Design the tyre for a table-top teaching robot that weighs 350 g loaded and needs 40,000 of them a year. It goes on a plastic rim 37.5 mm in diameter and 10 mm wide, with a ridge round its middle that is 2.4 mm wide and 1 mm high. The axle is 21.5 mm above the floor. Each tyre carries 1.3 N, has to pull the robot over the edge of a 2 mm mat on smooth desks and floors, and must be changed by a pupil without tools or glue.

Grip on smooth desks matters most, so I choose natural rubber, pressed and cured in a mould that parts on the middle of the tread. Rubber strips off small undercuts, so neither the tread nor the inner groove needs moving cores.

The bore is 36.5 mm, 1 mm under the rim. That stretch of under 3 % holds the tyre without glue and still lets fingers roll it off. A groove 2.4 mm wide and 1 mm deep drops over the rim's ridge and stops the tyre from walking sideways.

The outside is moulded at 43 mm for the 21.5 mm axle height, to which the stretch adds about 0.4 mm. That leaves 3.25 mm of rubber, or 2.25 over the ridge. The tread is a herringbone of 28 slanted grooves a side, joined by a zigzag, 0.7 mm wide and 0.6 deep, so most of the thickness stays whole. The shoulders are rounded to 0.9 mm.

The part in CadQuery (millimetres):

```python
"""Tyre."""

from math import cos, degrees, radians, sin, sqrt
import cadquery as cq

SIDES = (1, -1)  # left, right
WHEEL_D = 43
WHEEL_W = 10
RIM_D = 37.5
RIDGE_H, RIDGE_W = 1, 2.4  # keeps the tyre on the rim
TYRE_STRETCH = 1  # on the diameter
TREADS, TREAD_DEPTH, TREAD_GROOVE, TREAD_SLANT, TREAD_ZIGZAG = 28, 0.6, 0.7, 30, 0.5


def polar(radius, angle, centre=(0, 0)):
    return (centre[0] + radius * cos(radians(angle)), centre[1] + radius * sin(radians(angle)))


outer, inner, half = WHEEL_D / 2, (RIM_D - TYRE_STRETCH) / 2, WHEEL_W / 2
step = radians(180 / TREADS) * outer  # from a groove on one side to the next on the other
groove, bed = RIDGE_W / 2, inner + RIDGE_H
profile = (
    cq.Sketch()
    .polygon([
        (inner, -half), (outer, -half), (outer, half), (inner, half), (inner, groove),
        (bed, groove), (bed, -groove), (inner, -groove), (inner, -half),
    ])
    .vertices(">X")
    .fillet(0.9)
)
tyre = cq.Workplane("XZ").placeSketch(profile).revolve(360, (0, 0, 0), (0, 1, 0))

slant_length = WHEEL_W * 0.6
zigzag_length = sqrt(step ** 2 + 4 * TREAD_ZIGZAG ** 2)
for k, side in enumerate(SIDES):  # herringbone: a slanted groove to each shoulder, and a zigzag between them
    bend = (0, side * TREAD_ZIGZAG)
    slant = side * (90 + TREAD_SLANT)
    zigzag = -side * degrees(2 * TREAD_ZIGZAG / step)
    tread = (
        cq.Sketch()
        .push([polar(slant_length / 2, slant, bend)])
        .rect(slant_length, TREAD_GROOVE, slant)
        .reset()
        .push([polar(zigzag_length / 2, zigzag, bend)])
        .rect(zigzag_length, TREAD_GROOVE, zigzag)
        .reset()
        .push([bend])
        .circle(TREAD_GROOVE * 0.6)
        .reset()
        .clean()
    )
    plane = cq.Plane(origin=(outer - TREAD_DEPTH, 0, 0), xDir=(0, 1, 0), normal=(1, 0, 0))
    cutter = cq.Workplane(plane).placeSketch(tread).extrude(2 * TREAD_DEPTH)
    cutters = [
        cutter.val().rotate(cq.Vector(0, 0, 0), cq.Vector(0, 0, 1), (2 * i + k) * 180 / TREADS)
        for i in range(TREADS)
    ]
    tyre = tyre.cut(cq.Workplane(obj=cq.Compound.makeCompound(cutters)))

result = tyre
```
